- Lower body shell of a patrol hexacopter, 400 a year. Datum: body centre in the arms' plane; x left, y aft, z up, mm.
- Canopy seam: z=11. Half-widths: 42 at y=-224, 105 at -110, 114 at -20, 98 from 85 to 146.
- Eight-sided arm tubes, 34 × 42, leave at 90°, 210°, 330° through 3 mm foam rings at radius 218.5 (aft) and 146.5.
- Frame feet, z=-100.2: M3 at x=±84, y=-86.5, -63.5, -30, 54, 88.5, 111.5, shared with landing gear and payload. Touchdown: 14.2 kg, 1.6 m/s.
- Stern brackets: M3, x=±45, z=-12.5.
- Battery 146 × 230 × 68, 4.1 kg, enters from aft; front y=-72.3, underside z=-97.5.
- Door: M4 at x=±62, z=-16; hinge M3 at x=±17, y=136.6.
- Camera pod, 0.6 kg: four M4, 45 square about y=-146, z=-58; 16 mm socket.
- Button 8 mm, right flank, y=130, z=-64; aerial 6 mm, x=83, y=131.
- Rain; cooling air enters at the nose.

This shell has to close round many fixed points while the frame takes the landing. PA6-GF30, moulded with a 1.8 mm wall, follows the curved sleeves in one piece. The belly is clamped between frame feet and gear, so its 3.8 mm holes only pass the screws.

The battery slides on three ribs, 2.7 mm above the floor, and stops against gussets 14 mm high. The hatch is 153 mm wide, and blind bosses above it hold the door's M4 inserts, so no water enters by them. The camera's four bosses stand on the recess roof, tied to each other and to its sides by 1.3 mm ribs.

Air comes in through eleven nose slots of 3.5 × 15 mm and leaves by two outlets in the chin. Each outlet rises in a coaming that holds a foam plug. Two 3 mm drains let out what rain gets in. Slots and hatch face fore and aft, so they need slides in the mould. The button's and brackets' holes are drilled afterwards.

CAD program (CadQuery, mm):

```python
"""Hull."""

import math
import cadquery as cq

STEM_ANGLES = (330, 90, 210)
M3_CLEAR = 3.4
M3_LOOSE = 3.8
CLINCH = {3: (4.2, 6.3, 1.5), 4: (5.4, 7.9, 2)}  # thread: shank, body, height
INSERT_D, INSERT_L = 5, 8  # heat-set, M4
WALL, DRAFT = 1.8, 1
SEAL_T = 3
SEAL_GAP = 2
SEAM, CHINE, BELLY, BILGE = 11, -32, -102, 3.5  # hull's rim, its knuckle, underside and its chamfer
NOSE, STERN, STERN_LEAN = -224, 146, math.tan(math.radians(0.7))
HULL_PLANS = (  # height, and the left half's corners (x, y, radius) from nose to stern
    (SEAM, ((42, NOSE, 14), (105, -110, 40), (114, -20, 0), (98, 85, 0), (98, STERN, 5))),
    (CHINE, ((41, -220, 14), (98, -108, 30), (104, -22, 0), (97, 85, 0), (97, STERN - (SEAM - CHINE) * STERN_LEAN, 4))),
    (BELLY + BILGE, ((76, -112, 14), (95, -100, 8), (96, -22, 0), (96, 85, 0), (96, STERN - (SEAM - BELLY - BILGE) * STERN_LEAN, 3))))
MOUTH = (21.3, 24.9, -24.9)
SHOULDER = ((55, 52, 40, -30), (120, 31, 31, -27), (150, *MOUTH))  # radius, half width, top, bottom
TAIL = ((60, 36, 33, -26), (STERN, 27, 29, -25), (222, *MOUTH))
LAND_DRAFT, LAND_RAMP = 0.25, 4  # a land in each sleeve's mouth follows the stem's eight faces and squeezes its ring by 26 to 33%
STEM_SEAL_RS = [(TAIL if angle == 90 else SHOULDER)[-1][0] - SEAL_T - 0.5 for angle in STEM_ANGLES]
RECESS_Z, RECESS_PLAN = -58, ((20, -222, 6), (56, -108, 6))  # room for the camera pod in the chin
VENTS, VENT_PITCH, VENT_W, VENT_H, VENT_Z = 11, 6, 3.5, 15, -14
OUTLET_AT, OUTLET_L, OUTLET_W, OUTLET_ANGLE = (52, -184), 22, 7, 63
OUTLET_TOP = -32
OUTLET_WALL = 1.3
DRAINS, DRAIN_D = ((28, -98), (28, 138)), 3  # for what rain the vents let in
HATCH_W, HATCH_TOP, HATCH_SILL = 153, -28.7, -98  # opening for the battery
RAIL_X, RAIL_W, RAIL_TO, STOP_L, STOP_H = (-56, 0, 56), 1.4, 135, 18, 14  # ribs that the battery slides on and stops against
BUTTON_AT, BUTTON_D = (130, -64), 8  # arming button in the right flank
PAYLOAD_SOCKET_Y, PAYLOAD_SOCKET_D = -146, 16
CAMERA_BOLTS, CAMERA_BOSS, CAMERA_RIB, CAMERA_RIB_HALVES = 45, (10, 11), (1.3, 6), (36, 50)
DOOR_DEPTH = 20
DOOR_SCREW_X, DOOR_SCREW_Z, DOOR_BOSS_D, DOOR_BOSS_OUT = 62, -16, 10, 8.5
HINGE_Y = 145.6
HINGE_SCREW = (17, 9)
HINGE_NUT_HOLE = CLINCH[3][0]  # flanged inserts are melted in from inside, so that the screws draw their flanges on to the wall
PAD_GAP = 6.5
STEM = (34, 42, 9)
DECK_TOP = -STEM[1] / 2
FLOOR = BELLY + WALL
BOLT_X = 84
BATTERY = (146, 230, 68)
BATTERY_Z = -97.5
BATTERY_FRONT = STERN + DOOR_DEPTH - WALL - PAD_GAP - BATTERY[1]
TIE_X = 45
TIE_SCREW_H = 8.5
AERIAL_STUD = (6, 6)
STERN_AERIAL = (83, 131)
PAYLOAD_Y = 12
PAYLOAD_DAMPERS = 84
HOOP_YS = (-75, 100)
SADDLE_SCREW = 11.5
SLOPE = math.tan(math.radians(DRAFT))
ASTERN = cq.Location(cq.Plane((0, 0, 0), (-1, 0, 0), (0, 1, 0)))  # z runs aft, y is up


def level(z):
    return cq.Location((0, 0, z))


def turned(angle):
    return cq.Location((0, 0, 0), (0, 0, 1), angle)


def both(half):
    """The corners of a symmetric outline from those at +x."""
    return [*half, *((-x, *rest) for x, *rest in half[::-1])]


def outline(corners, inset, place):
    """A wire through corners (x, y) or (x, y, radius), given anticlockwise, with its edges moved in by inset."""
    points, turns, edges = [cq.Vector(*c[:2]) for c in corners], [], []
    for k, point in enumerate(points):
        into, out = (point - points[k - 1]).normalized(), (points[(k + 1) % len(points)] - point).normalized()
        turn = math.atan2(into.cross(out).z, into.dot(out))
        corner = point + (cq.Vector(-into.y, into.x) - into * math.tan(turn / 2)) * inset
        radius = corners[k][2] - inset * math.copysign(1, turn) if any(corners[k][2:]) else 0
        reach = radius * math.tan(abs(turn) / 2)
        turns.append((corner - into * reach, into, corner + out * reach))
    for k, (start, way, end) in enumerate(turns):
        edges.append(cq.Edge.makeLine(turns[k - 1][2], start))
        if (end - start).Length > 1e-6:
            edges.append(cq.Edge.makeTangentArc(start, way, end))
    return cq.Wire.assembleEdges(edges).moved(place)


def oblong(width, height, radius, y=0):
    return both([(width / 2, y - height / 2, radius), (width / 2, y + height / 2, radius)])


def fairing(angle, inset):
    """The half of the sleeve round a stem that belongs to the hull; it runs 3 past the seam."""
    rows, sections = TAIL if angle == 90 else SHOULDER, []
    for radius, half, top, bottom in rows:
        swell, last = top - rows[-1][2], radius == rows[-1][0]
        corners = [(half - 11.5 - 0.3 * swell, bottom, 4 + swell / 2), (half - 0.4, bottom + 11.4, 4 + swell / 2), (half, SEAM + 3)]
        lean = -SLOPE * last
        plane = cq.Plane((radius + lean * SEAM + last * inset / 10, 0, 0), (0, 1, 0), (1, 0, lean))
        sections.append(outline(both(corners), inset, turned(angle) * cq.Location(plane)))
    return cq.Solid.makeLoft(sections)


def hull_body(inset):
    """The hull's skin, filled; with an inset, the room inside it."""
    (_, rim), (chine_z, chine), (bilge_z, bilge) = HULL_PLANS
    *bow, (x, y, radius) = bilge
    belly = [*bow, (x, y + BILGE * (1 - STERN_LEAN) - 0.3 * inset, radius + BILGE)]  # the stern stays flat to its foot, for the door's seal
    body = cq.Workplane(obj=cq.Solid.makeLoft([
        outline(both(rim), inset, level(SEAM)),
        outline(both(chine), inset, level(chine_z + 0.7 * inset)),
        outline(both(bilge), inset, level(bilge_z + 0.7 * inset)),
        outline(both(belly), BILGE + 0.7 * inset, level(BELLY + inset))], True))
    for angle in STEM_ANGLES:
        body = body.union(fairing(angle, inset))
    above = cq.Workplane(origin=(0, 0, SEAM)).box(500, 500, 10, centered=(True, True, False))
    recess = cq.Solid.makeLoft([
        outline(both(RECESS_PLAN), -inset, level(RECESS_Z + inset)),
        outline(both(RECESS_PLAN), -inset - 2, level(BELLY - 5))], True)
    return body.cut(above).cut(recess)


def mouth_lands():
    """A ring for each sleeve's mouth, which is kept out of the room in the hull. Its sides have draft, and it runs out inward in a ramp."""
    low, top = STEM[0] / 2 + SEAL_GAP, STEM[1] / 2 + SEAL_GAP
    high, facet = low + LAND_DRAFT, (STEM[0] + STEM[1]) / 2 - STEM[2] + SEAL_GAP * math.sqrt(2)
    land = both([(facet - top, -top), (low, low - facet), (high, facet - high), (facet - top, top)])
    blank = cq.Solid.extrudeLinear(outline(land, -2 * LAND_RAMP, level(-LAND_RAMP)), [], cq.Vector(0, 0, 3 * LAND_RAMP))
    bore = cq.Solid.makeLoft([
        outline(land, -1.5 * LAND_RAMP, level(-LAND_RAMP)),
        outline(land, 0, level(0)),
        outline(land, 0, level(2 * LAND_RAMP))], True)
    ring = cq.Workplane(obj=blank).cut(bore).val()
    return cq.Workplane().newObject([
        ring.moved(turned(angle) * cq.Location(cq.Plane.named("YZ")) * level(radius))
        for angle, radius in zip(STEM_ANGLES, STEM_SEAL_RS)])


def vent_slots():
    slot = cq.Solid.makeLoft([outline(oblong(VENT_W, VENT_H, 1), d * SLOPE, level(-NOSE - d)) for d in (-2, 8)], True)
    return (
        cq.Workplane("XZ")
        .pushPoints([((k - (VENTS - 1) / 2) * VENT_PITCH, VENT_Z) for k in range(VENTS)])
        .eachpoint(lambda loc: slot.moved(loc), True)
    )


OUTLETS = [cq.Location((side * OUTLET_AT[0], OUTLET_AT[1], OUTLET_TOP), (0, 0, 1), side * OUTLET_ANGLE) for side in (-1, 1)]


def outlet_ducts(out):
    """The way through both outlets, with its sides moved outward; it widens downward, for draft."""
    foot = out + (OUTLET_TOP - BELLY) * SLOPE
    duct = (
        cq.Workplane()
        .slot2D(OUTLET_L + 2 * out, OUTLET_W + 2 * out)
        .workplane(offset=BELLY - OUTLET_TOP)
        .slot2D(OUTLET_L + 2 * foot, OUTLET_W + 2 * foot)
        .loft(ruled=True)
        .val()
    )
    return cq.Workplane().newObject([duct.moved(place) for place in OUTLETS])


HATCH_PLAN = oblong(HATCH_W, HATCH_TOP - HATCH_SILL, 3, (HATCH_TOP + HATCH_SILL) / 2)
DOOR_SCREWS = [(side * DOOR_SCREW_X, DOOR_SCREW_Z) for side in (-1, 1)]
STERN_FACE = cq.Location(cq.Plane((0, 0, -SEAM * STERN_LEAN), (1, 0, 0), (0, -STERN_LEAN, 1)))  # as the door sees it
HINGE_SCREWS = [(side * HINGE_SCREW[0], HINGE_Y - HINGE_SCREW[1]) for side in (-1, 1)]
TIE_SEATS = [(side * TIE_X, DECK_TOP + TIE_SCREW_H) for side in (1, -1)]
CAMERA_SPOTS = [(i * CAMERA_BOLTS / 2, PAYLOAD_SOCKET_Y + j * CAMERA_BOLTS / 2) for j in (-1, 1) for i in (-1, 1)]


def hatch():
    return cq.Solid.makeLoft([outline(HATCH_PLAN, -d * SLOPE, ASTERN * level(STERN + d)) for d in (-6, 2)], True)


def battery_stop():
    """A gusset whose upright edge stands on y = 0."""
    return cq.Solid.makeLoft([
        outline(oblong(RAIL_W, STOP_L, 0, -STOP_L / 2), 0, level(FLOOR - WALL / 2)),
        outline(oblong(RAIL_W, 3, 0, -1.5), 0.15, level(FLOOR + STOP_H))], True)


def camera_mount():
    """Four blind bosses on the recess's roof, and the ribs between them."""
    (d, height), (thick, tall), roof = CAMERA_BOSS, CAMERA_RIB, RECESS_Z + WALL / 2
    ribs = [*((0, y, 2 * half, thick) for (_, y), half in zip(CAMERA_SPOTS[::2], CAMERA_RIB_HALVES)),
            *((x, PAYLOAD_SOCKET_Y, thick, CAMERA_BOLTS) for x, _ in CAMERA_SPOTS[:2])]
    boss = cq.Solid.makeCone(d / 2 + height * SLOPE, d / 2, height - WALL / 2)
    mount = (
        cq.Workplane(origin=(0, 0, roof))
        .pushPoints(CAMERA_SPOTS)
        .eachpoint(lambda loc: boss.moved(loc), True)
    )
    for x, y, width, length in ribs:
        mount = mount.union(cq.Solid.makeLoft([
            outline(oblong(width, length, 0, y), rise * SLOPE, cq.Location((x, 0, roof + rise)))
            for rise in (0, tall + WALL / 2)], True))
    return mount


FLOOR_SCREWS = [y + side * SADDLE_SCREW for y in HOOP_YS for side in (-1, 1)] + [PAYLOAD_Y + side * PAYLOAD_DAMPERS / 2 for side in (-1, 1)]
FLANK_TOP, FLANK_FOOT = (cq.Vector(-plan[-1][0], 0, z) for z, plan in HULL_PLANS[1:])
FLANK_WAY = (FLANK_TOP - FLANK_FOOT).normalized()
BUTTON_SEAT = cq.Plane(FLANK_FOOT + FLANK_WAY * ((BUTTON_AT[1] - FLANK_FOOT.z) / FLANK_WAY.z) + cq.Vector(0, BUTTON_AT[0], 0),
                       cq.Vector(0, 1, 0), FLANK_WAY.cross(cq.Vector(0, 1, 0)))


def moulded_hull():
    hull = hull_body(0).cut(hull_body(WALL).cut(mouth_lands()))

    rails = (
        cq.Workplane(origin=(0, 0, FLOOR - WALL / 2))
        .pushPoints([(x, BATTERY_FRONT) for x in RAIL_X])
        .box(RAIL_W, RAIL_TO - BATTERY_FRONT, BATTERY_Z - FLOOR + WALL / 2, centered=(True, False, False))
    )
    hull = hull.union(rails)
    stop = battery_stop()
    for x in RAIL_X:
        hull = hull.union(stop.moved(cq.Location((x, BATTERY_FRONT, 0))))

    # blind bosses for the door's inserts
    boss = cq.Solid.makeCone(DOOR_BOSS_D / 2 + 0.15, DOOR_BOSS_D / 2, DOOR_BOSS_OUT + WALL)
    door_bosses = (
        cq.Workplane(cq.Plane(ASTERN * level(STERN - WALL)))
        .pushPoints(DOOR_SCREWS)
        .eachpoint(lambda loc: boss.moved(loc), True)
    )
    door_inserts = (
        cq.Workplane(cq.Plane(ASTERN * level(STERN + DOOR_BOSS_OUT)))
        .pushPoints(DOOR_SCREWS)
        .circle(INSERT_D / 2)
        .extrude(-(INSERT_L + 1))
    )
    hull = hull.union(door_bosses).cut(door_inserts)

    camera_inserts = (
        cq.Workplane(origin=(0, 0, RECESS_Z))
        .pushPoints(CAMERA_SPOTS)
        .circle(INSERT_D / 2)
        .extrude(INSERT_L + 1)
    )
    hull = hull.union(camera_mount()).cut(camera_inserts)

    hull = hull.union(outlet_ducts(OUTLET_WALL).intersect(hull_body(WALL / 2)))
    hull = hull.cut(vent_slots()).cut(hatch()).cut(outlet_ducts(0))

    floor_holes = (
        cq.Workplane(origin=(0, 0, BELLY - 1))
        .pushPoints([(side * BOLT_X, y) for side in (-1, 1) for y in FLOOR_SCREWS])
        .circle(M3_LOOSE / 2)
        .pushPoints([(0, PAYLOAD_SOCKET_Y)])
        .circle(PAYLOAD_SOCKET_D / 2 + 0.1)
        .pushPoints(DRAINS)
        .circle(DRAIN_D / 2)
        .pushPoints([STERN_AERIAL])
        .circle(AERIAL_STUD[0] / 2 + 0.1)
        .pushPoints(HINGE_SCREWS)
        .circle(HINGE_NUT_HOLE / 2)
        .extrude(HATCH_TOP - BELLY)
    )
    return hull.cut(floor_holes)


button_hole = cq.Workplane(BUTTON_SEAT).circle(BUTTON_D / 2 + 0.1).extrude(2 * WALL, both=True)
tie_holes = (
    cq.Workplane(cq.Plane(ASTERN * level(STERN) * STERN_FACE))
    .pushPoints(TIE_SEATS)
    .circle(M3_CLEAR / 2)
    .extrude(2 * WALL, both=True)
)

result = moulded_hull().cut(button_hole).cut(tie_holes)
```
